- Reaches out from the side of a washer's lid and presses a limit switch on the cabinet when the lid is shut.
- Datum: tip of the switch's free plunger, which moves straight down.
- The lid's vertical outer face, 1.5 mm stainless sheet, is 61 mm from the plunger's axis. It is flat from 9 mm above the datum; that edge rises 8° toward the rear.
- An M8 x 30 striker screw with a 13 mm wide, 5.3 mm high head touches the plunger. Two nuts set its height.
- The plunger must go down at least 4 mm of its 6 mm, every time.
- Allow 30 N of plunger force.
- Steam and splashes.
- 60 needed each year.

The finger must be stiff, since any bending is lost from the 4 mm of switch travel. A flat bracket of 4 mm 304 plate is enough. At the root 30 N x 61 mm = 1.8 N·m gives 11 MPa, and the finger itself bends by about 0.04 mm. The lid's thin sheet gives more, so the screw is set with the lid shut.

It tapers from 60 mm at the lid to 28 mm at its end. The broad root gives a long weld on thin sheet. Its underside lies 15 mm above the free plunger, which keeps the whole root on the flat part of the lid's face and leaves room for the screw's head.

A 9 mm hole 61 mm out takes the M8 striker screw. The screw makes up for welding errors in height, so the finger itself needs no close tolerance. It ends 14 mm past the hole. Laser cut and tumbled, it is passivated with the lid.

The model, in CadQuery:

```python
"""Switch finger.

The origin is the middle of the root's lower edge, on the lid's face: 61 mm from
the plunger's axis and 15 mm above its free tip. x points away from the lid, z up.
"""

import cadquery as cq

PAD = 4
M8_HOLE = 9
BLOCK = 16
WIDTH = 1400
LID_WIDTH = 1340
SWITCH_DEEP = 30
FINGER_REACH = (WIDTH - LID_WIDTH + SWITCH_DEEP) / 2 + BLOCK
t = PAD
outline = [(0, -30), (FINGER_REACH + 14, -14), (FINGER_REACH + 14, 14), (0, 30)]
holes = [(FINGER_REACH, 0)]
d = M8_HOLE
radius = 3

result = (
    cq.Workplane("XY")
    .polyline(outline)
    .close()
    .extrude(t)
    .edges("|Z")
    .fillet(radius)
    .faces(">Z")
    .workplane(origin=(0, 0, 0))
    .pushPoints(holes)
    .hole(d)
)
```
